A tail boom plugs into the body of a small aircraft through two cross frames. This is the forward one: it supports the boom's front end and stops it from turning or sliding forwards.

Datum: y right from the centre, z up from the ground.

- Body shell inside: 68 wide, z 5 to 97, corner radius 16, with the top falling and the bottom rising 1.2° from the middle to the sides.
- Boom: carbon tube, Ø18 outside and 17 inside, axis at y 0, z 60. Its end has a notch 4 wide and 5 deep across both walls, level with the axis. The end stands 2 mm ahead of this frame.
- Keel plate ahead: tenon 3 thick at y −14.5 to −11.5, z 22 to 44.
- A compass, 14 × 14, is taped to the front at y 8 to 22, z 74 to 88.

The second frame is 62 mm further aft. A hard landing puts 5.3 N on the tail, 820 mm behind that frame. The elevator's pushrod, Ø6, and the rudder servo's lead run through the boom. Cooling air leaves the body ahead of this frame. Yearly need: 400.

The tail's 5.3 N works on a long lever: 5.3 × 820 / 62 = 70 N on this frame. Over the boom's width and a 3 mm plate that is 70 / (18 × 3) = 1.3 MPa of bearing pressure, so 3 mm plywood is enough. Laser cutting gives the outline, the socket and the mortise in one pass, and varnish protects it.

The boom's hole is Ø18.3, which leaves room for glue. Two tongues, 3.9 high, reach into it from the sides and enter the boom's notch. The 14 mm between them leaves the pushrod free. The notch ends flush with the frame's rear face, so the tongues both clock the boom and stop it.

The keel's mortise has 0.3 of play. A large opening below the boom and a smaller one above save weight; the upper one ends at y 4, so the compass keeps a solid seat. Two Ø10 holes beside the boom take out a little more.

CAD program (OpenSCAD, mm):

```openscad
// Middle frame, drawn flat: x runs right from the centre, y up from the ground, and z aft from the frame's front face.

$fn = 96;

GLUE = 0.05;
PLAY = 0.3;  // of a seat that is printed or laser-cut, on its diameter or width
PLY = 3;  // thickness of this frame and of the keel plate
POD_HALF = 35;
BELLY = 4;
DECK = 98;
POD_R = 17;
POD_WALL = 1.0;
POD_DRAFT = 1.2;  // degrees: from the middle to the sides, the top falls and the bottom rises
FRAME_X = [306, 516, 578];  // front faces of the body's three frames, from the nose; this is the middle one
KEEL_Y = -11.5;  // right face of the keel plate
KEEL_TENON = [22, 44];
BOOM_Z = 60;
BOOM_D = 18;
BOOM_BORE = 17;
BOOM_NOTCH = [4, 5];  // width and depth, across the boom's end: it clocks the boom and stops it
COMPASS = [FRAME_X[1] - 3, FRAME_X[1], 8, 22, 74, 88];

keel = true;
eps = 0.01;

module window(x0, x1, y0, y1, r = 0) {
    translate([x0 + r, y0 + r])
        offset(r = r)
            square([x1 - x0 - 2 * r, y1 - y0 - 2 * r]);
}

module holes(spots, d) {
    for (p = spots)
        translate(p) circle(d = d);
}

module pod_section(inset = 0) {
    half = POD_HALF - inset;
    low = BELLY + inset;
    high = DECK - inset;
    r = POD_R - inset;
    // centres of the corner arcs, which touch the side and the sloping top or bottom
    cx = half - r;
    rise = cx * tan(POD_DRAFT) + r / cos(POD_DRAFT);
    mid = (low + high) / 2;
    hull() {
        polygon([[0, low], [cx, mid], [0, high], [-cx, mid]]);
        for (x = [-cx, cx], y = [low + rise, high - rise])
            translate([x, y]) circle(r);
    }
}

module frame_outline() {
    pod_section(POD_WALL + GLUE);
}

// A mortise for a plywood tenon.
module slot(x0, x1, y0, y1) {
    window(x0 - PLAY / 2, x1 + PLAY / 2, y0 - PLAY / 2, y1 + PLAY / 2);
}

// two tongues enter the boom's notches
module tongues() {
    tongue = BOOM_NOTCH[0] / 2 - GLUE;
    inner = BOOM_BORE / 2 - 1.5;
    outer = BOOM_D / 2 + 1;
    for (a = [0, 180])
        translate([0, BOOM_Z]) rotate(a)
            translate([inner, -tongue]) square([outer - inner, 2 * tongue]);
}

module frame() {
    linear_extrude(height = PLY) {
        difference() {
            frame_outline();
            holes([[0, BOOM_Z]], BOOM_D + PLAY);
            if (keel)
                slot(KEEL_Y - PLY, KEEL_Y, KEEL_TENON[0], KEEL_TENON[1]);
            window(keel ? -6 : -23, 23, BELLY + 9, 43, 6);
            window(-18, keel ? COMPASS[2] - 4 : 18, 76, DECK - 8, 4);
            holes([for (s = [-1, 1]) [s * 22, BOOM_Z]], 10);
        }
        if (keel)
            tongues();
    }
}

frame();
```
